Clean and waste water for a mopping robot stand in two equal polypropylene tanks, which users lift straight up out of a dock. Each needs a permanent, watertight top: 100,000 a year. Datum: middle of the tank's mouth, at its rim; y runs along its length.

- Mouth: outside 45 x 117 mm with 9 mm corners, wall 1.5 mm.
- A full tank weighs 0.75 kg and is lifted with one hand from above.
- Only 7.5 mm is free above the rim under the dock's lid.
- The water's full mark is 25 mm below the rim; nothing may reach it.
- Filling from a tap: a bought silicone plug fits a 20 mm hole in a 1.6 mm plate. Its flange is 24 mm across, and with its tab it stands 4.8 mm high.
- From below, one pump draws 0.1 l/min out of the clean tank and another fills the waste tank as fast, so air must get in and out.

A handle can't stand up in 7.5 mm, with the plug already taking most of that, so the grip goes down into the tank. Two dishes, 12 mm deep, leave a bar about 11 mm wide between them for finger and thumb. Their undersides stay 13 mm above the full mark.

The cap is moulded in PP so that it can be welded to the tank. Its plate is 1.6 mm thick, as the plug needs, and overlaps the tank by 0.6 mm. A skirt 6 mm deep fits the mouth with 0.1 mm of play and centres it.

The dishes' walls lean 5° for the mould, which makes the bar wider toward its foot and works against the grip. Lifting 7.4 N takes a pinch of about 12 N with dry fingers (friction 0.4), but 33 N with wet ones (0.2). I accept that for a flat top.

The filler hole is at y = -44. A 1.2 mm hole at the other end lets air in or out, at about 1.5 m/s.

The part in OpenSCAD (millimetres):

```openscad
// Tank cap. Welded onto the tank; a bar between two dishes is its grip, and it has a filler and an air hole. The tank's rim is at z = 500.

$fn = 96;

THIN = 1.6;
DRAFT = 1.0;
BIN_WALL = 1.5;
TANK_SIZE = [45, 117];
TANK_R = 9;
TANK_Z = [324, 500];
TANK_DRAFT = 0.7;
FILLER_AT = [0, -44];
FILLER_D = 20;
SIDES = [-1, 1];

low = TANK_Z[1];
eps = 0.01;

// A drafted block with round corners; it shrinks from span[0] to span[1].
// It starts eps before span[0], on the same slope.
module block(size, r, span, draft = DRAFT, at = [0, 0]) {
    h = abs(span[1] - span[0]);
    down = span[1] < span[0];
    translate([at[0], at[1], span[0]])
        rotate([down ? 180 : 0, 0, 0])
            hull()
                for (x = SIDES, y = SIDES)
                    translate([x * (size[0] / 2 - r), y * (size[1] / 2 - r), -eps])
                        cylinder(h = h + eps, r1 = r + eps * tan(draft), r2 = r - h * tan(draft));
}

// The tank's outline, grown outwards.
module tank_plan(grow = 0) {
    offset(r = TANK_R + grow)
        square([TANK_SIZE[0] - 2 * TANK_R, TANK_SIZE[1] - 2 * TANK_R], center = true);
}

// A round hole through the cap's plate.
module bore(at, d) {
    translate([at[0], at[1], low - eps])
        cylinder(h = THIN + 2 * eps, d = d);
}

function tank_size(grow) = [TANK_SIZE[0] + 2 * grow, TANK_SIZE[1] + 2 * grow];

module rim() {
    difference() {
        union() {
            translate([0, 0, low])
                linear_extrude(THIN)
                    tank_plan(0.6);
            block(tank_size(-BIN_WALL - 0.1), TANK_R - BIN_WALL - 0.1, [low, low - 6], TANK_DRAFT);
        }
        block(tank_size(-2 * BIN_WALL), TANK_R - 2 * BIN_WALL, [low - 6, low]);
    }
}

difference() {
    union() {
        rim();
        for (side = SIDES)
            block([30, 28], 7, [low, low - 12], 5, [0, side * 18]);
    }
    for (side = SIDES)
        block([27.2, 25.2], 5.6, [low + THIN, low - 10.5], 5, [0, side * 18]);
    bore(FILLER_AT, FILLER_D);
    bore([0, 45], 1.2);
}
```
